Four battery cells, 18.4 mm across, end in one plane inside a drone's pack, and a conductor must join one parallel pair to the next in series, passing 24 A steadily and 40 A for two seconds. Three of them lie in a row 16.9 mm above the fourth, at 9.8 mm to its right and 9.8 and 29.3 mm to its left; the lowest cell and the right-hand one form one pair. A monitoring board, 1 mm thick with its underside 27.9 mm above the lowest cell's centre, must also sense this point through a slot 3.5 x 1 mm, centred 6.5 mm to the right. Yearly need: 6,000.

Two currents of very different size set this shape. The pairs exchange up to 24 A steadily, so the bands between the cells are copper, 10 mm wide and 0.3 mm thick: 3 mm², or 8 A/mm². The board only senses and balances, so its tab is just 2.5 mm wide.

One band runs along the three upper cells, and a second slants down to the lowest. Both have round ends centred on the cells, which leaves a full 10 mm to weld on. The tab rises from the upper band through the board's slot and stands 1 mm above the board, where it is soldered.

The piece is flat and needs no bending, so a stamping die blanks it from strip. At 0.3 mm it is thin enough to be laser-welded to the cells.

The model, in CadQuery:

```python
"""Bridge strip.

x runs to the right and y up; the lowest cell's centre is at (19.55, 11), and z = 0 is the middle of the thickness.
"""

import math
import cadquery as cq

CELL_PITCH = 19.55
CELL_Z = 11
STRIP_T = 0.3
STRIP_W = 10
TAP_W = 2.5
TAB_X = 26
PACK_BOARD_Z = 38.9
PACK_BOARD_T = 1


def sin(degrees):
    return math.sin(math.radians(degrees))


UPPER_CELL_Z = CELL_Z + CELL_PITCH * sin(60)
SIDE_CELLS = ((CELL_PITCH, CELL_Z), (1.5 * CELL_PITCH, UPPER_CELL_Z))
MIDDLE_CELL_X = -CELL_PITCH / 2
TAB_TOP = PACK_BOARD_Z + PACK_BOARD_T + 1


def make_bridge_strip():
    """Bands between cell centres, and a tab that rises from the upper row."""
    r = STRIP_W / 2
    dx, dy = r * sin(30), r * sin(60)  # half a width along the sloping band
    (low_x, low_y), (up_x, up_y) = SIDE_CELLS
    return (
        cq.Workplane("XY")
        .moveTo(MIDDLE_CELL_X, up_y - r)
        # sloping band, round the lowest cell
        .lineTo(up_x - 2 * dy, up_y - r)
        .lineTo(low_x - dy, low_y + dx)
        .threePointArc((low_x - dx, low_y - dy), (low_x + dy, low_y - dx))
        .lineTo(up_x + dy, up_y - dx)
        .threePointArc((up_x + dy, up_y + dx), (up_x, up_y + r))
        # tab
        .lineTo(TAB_X + TAP_W / 2, up_y + r)
        .lineTo(TAB_X + TAP_W / 2, TAB_TOP)
        .lineTo(TAB_X - TAP_W / 2, TAB_TOP)
        .lineTo(TAB_X - TAP_W / 2, up_y + r)
        # upper row, round its left cell
        .lineTo(MIDDLE_CELL_X, up_y + r)
        .threePointArc((MIDDLE_CELL_X - r, up_y), (MIDDLE_CELL_X, up_y - r))
        .close()
        .extrude(STRIP_T / 2, both=True)
    )


result = make_bridge_strip()
```
